Two of these a year close the left of a small rover's frame, between its floor and the bracket of its wheel suspension. With the suspension axis as origin on the inner face (x back, y up, z out, mm), the floor meets that face from x −80 to 60, its underside at y −24.5, with screws at (−75, −18.5) and (51, −18.5), and its 5 thick rear wall reaches 2.8 into this part; a crossbar rests on top at y 23.5, with an M3 screw at (−65, 18.5), and a 3 thick deck lies flush with the top from x 10 to 55, screwed down at x 24 and 48, z −3.5. The bracket lies on the outer face, with screws through to the floor at (±12, −18.5) and an M3 screw and lock nut at (0, 18.5); its hub, 15 wide from y −9.9 to 13.3, enters 4.6 deep, motor leads pass below it, and it brings 25 N and 1.3 N m.

The hub and the leads need an opening, so this is a frame: 140 x 48 mm outside, 6 mm thick, with rails and posts 10 mm wide. The window is 120 x 28 mm. It is no way in for a finger: the hub parts it, and the suspension's arm passes 5.5 mm outside this piece, in front of the motor plugs. The plugs are reached from above, with the deck off.

I print it in PLA, flat on its outer face, so that the rails bend along the layers and not across them. The bracket's lower screws pass straight through into the floor, so most of the suspension's load does not depend on threads in this piece. The upper one gets a nut pocket 4 mm deep in the inner face, which leaves 2 mm under the nut.

A 7 x 7 mm shelf carries the deck. It stands on the top rail as printed and needs no support. The rear rebate is 3 mm deep, which leaves 0.2 mm past the wall's end. The two screws that go only into the floor are countersunk.

The part in CadQuery (millimetres):

```python
"""Left side."""

import math

import cadquery as cq

M3_CLEAR = 3.4
PILOT_25 = 1.9
SLIP = 0.2  # between printed pieces that are screwed together
FRONT = -80
REAR = 60
BOTTOM, TOP = -24.5, 23.5
HALF_WIDTH, SIDE_T, RAIL = 47.5, 6, 10
INSIDE = HALF_WIDTH - SIDE_T
WALL_T = 5
REBATE = 3
RAIL_Z = TOP - RAIL / 2
WALL_X = REAR - WALL_T
SIDE_SCREWS_X = (-75, 51)
SIDE_SCREW_Z = -18.5
DECK_T, DECK_FRONT, SHELF_W, SHELF_H = 3, 10, 7, 7
DECK_SCREWS_X, DECK_SCREW_Y = (24, 48), 38
FOOT_X = 12
NUT_POCKET_AF, SIDE_POCKET_DEPTH = 5.8, 4
BAR_X = -65


def block(x0, x1, y0, y1, z0, z1):
    return cq.Workplane("XY", origin=(x0, y0, z0)).box(x1 - x0, y1 - y0, z1 - z0, centered=False)


middle = ((FRONT + REAR) / 2, (BOTTOM + TOP) / 2)
shelf_top = TOP - DECK_T

side = (
    cq.Workplane("XY", origin=(*middle, 0))
    .rect(REAR - FRONT, TOP - BOTTOM)
    .rect(REAR - FRONT - 2 * RAIL, TOP - BOTTOM - 2 * RAIL)
    .extrude(SIDE_T)
)
side = side.cut(block(WALL_X - SLIP, REAR, BOTTOM, TOP, 0, REBATE))  # rebate for the rear wall
side = (
    side.faces(">Z")
    .workplane(origin=(0, 0, 0))
    .pushPoints([(x, SIDE_SCREW_Z) for x in SIDE_SCREWS_X])
    .cskHole(M3_CLEAR, 6, 90)
)
side = (
    side.faces(">Z")
    .workplane(origin=(0, 0, 0))
    .pushPoints([(BAR_X, RAIL_Z), (0, RAIL_Z), (-FOOT_X, SIDE_SCREW_Z), (FOOT_X, SIDE_SCREW_Z)])
    .hole(M3_CLEAR)
)

# nut pocket
nut_pocket = (
    cq.Workplane("XY", origin=(0, RAIL_Z, 0))
    .polygon(6, NUT_POCKET_AF / math.cos(math.pi / 6))
    .extrude(SIDE_POCKET_DEPTH)
)
side = side.cut(nut_pocket)

# shelf for the deck
side = side.union(
    block(DECK_FRONT + SHELF_W, WALL_X - SLIP, shelf_top - SHELF_H, shelf_top, -SHELF_W, 0)
)
pilots = (
    cq.Workplane("XZ", origin=(0, shelf_top, 0))
    .pushPoints([(x, DECK_SCREW_Y - INSIDE) for x in DECK_SCREWS_X])
    .circle(PILOT_25 / 2)
    .extrude(SHELF_H)
)
side = side.cut(pilots)

result = side
```
